The user of our pipette must feel where the measured stroke ends, and then be able to push 3 mm further to blow out the last drop. This sprung stop makes that step.

Heights are from the lower end of a fixed sleeve, 15 mm in bore there and 19 mm outside. A spring, 11.5 mm outside and 9.5 mm inside, pushes the part up against that end with 9.4 N. A steel disc on the plunger, 13 mm across, must land on it at 5 mm. Under more force it sinks 3 mm, to a floor at −4.5 mm in a well 17 mm across; the floor has a 12.3 mm hole for the spring. The plunger's 3.2 mm foot passes through the middle; in the last 0.5 mm below the disc it widens to 3.53 mm.

It also carries a ring magnet, 8 x 4 x 2 mm, which should draw the disc in just before contact without latching it: the return spring lifts with 7.7 N there, of which the drag of the piston seals and the weight of the moving parts take about 1.8 N. The thumb may press with 35 N. Annual quantity is 8,000.

A clear step needs a stop that stays put until its spring's preload is overcome. A 16.6 mm flange does this: it overlaps the sleeve's end by 0.8 mm, so the spring can't lift the stop any further. The flange is 1.5 mm thick, which leaves exactly 3 mm to the floor.

The part is injection moulded in acetal, which slides without grease and is springy enough for a snap-in magnet. The magnet goes in from below past a small bead and is gripped in a 7.9 mm pocket. A roof 0.8 mm thick fixes its distance from the landed disc, so nothing needs adjusting. It also pulls itself towards the disc and so against the roof. Whether the pull stays well below the 5.9 N that is left of the return spring's lift is to be tested.

The disc reaches beyond the pocket onto a wall 3 mm thick. That wall, not the thin roof, carries the thumb's 35 N to the flange. The 3.7 mm hole clears the plunger's foot by 0.25 mm all round, but the widened root under the disc by only 0.085 mm. The flange can sit 0.2 mm off centre in the well, so the root may touch. Its taper, 18° to the axis, then slides the stop across: at a friction of 0.2 the spring's 9.4 N resists with 1.9 N, which takes about 1 N from the thumb, too little to sink the stop.

The model, in build123d:

```python
"""Bottom stop."""

from build123d import *

GRIP = 0.05
STOP_FLANGE_D = 16.6
STOP_FLANGE_H = 1.5
STOP_D = 14
STOP_H = 5
MAGNET_D = 8
MAGNET_H = 2
MAGNET_GAP = 0.8
ROD_FOOT_D = 3.2


def spun(*points, mode=Mode.ADD):
    """Revolves an outline of (radius, z) about Z."""
    with BuildSketch(Plane.XZ) as outline:
        with BuildLine():
            Polyline(*points, close=True)
        make_face()
    return revolve(outline.sketch, Axis.Z, mode=mode)


r, flange, bore, pocket = STOP_D / 2, STOP_FLANGE_D / 2, ROD_FOOT_D / 2 + 0.25, MAGNET_D / 2 - GRIP
roof = STOP_H - MAGNET_GAP
floor = roof - MAGNET_H - 0.1
with BuildPart() as p:
    spun((pocket + 0.3, -STOP_FLANGE_H), (flange, -STOP_FLANGE_H), (flange, 0), (r, 0), (r - 0.1, STOP_H), (bore, STOP_H), (bore, roof), (pocket, roof),
         (pocket, floor), (pocket - 0.15, floor - 0.3), (pocket + 0.2, floor - 1.2))

result = p.part
```
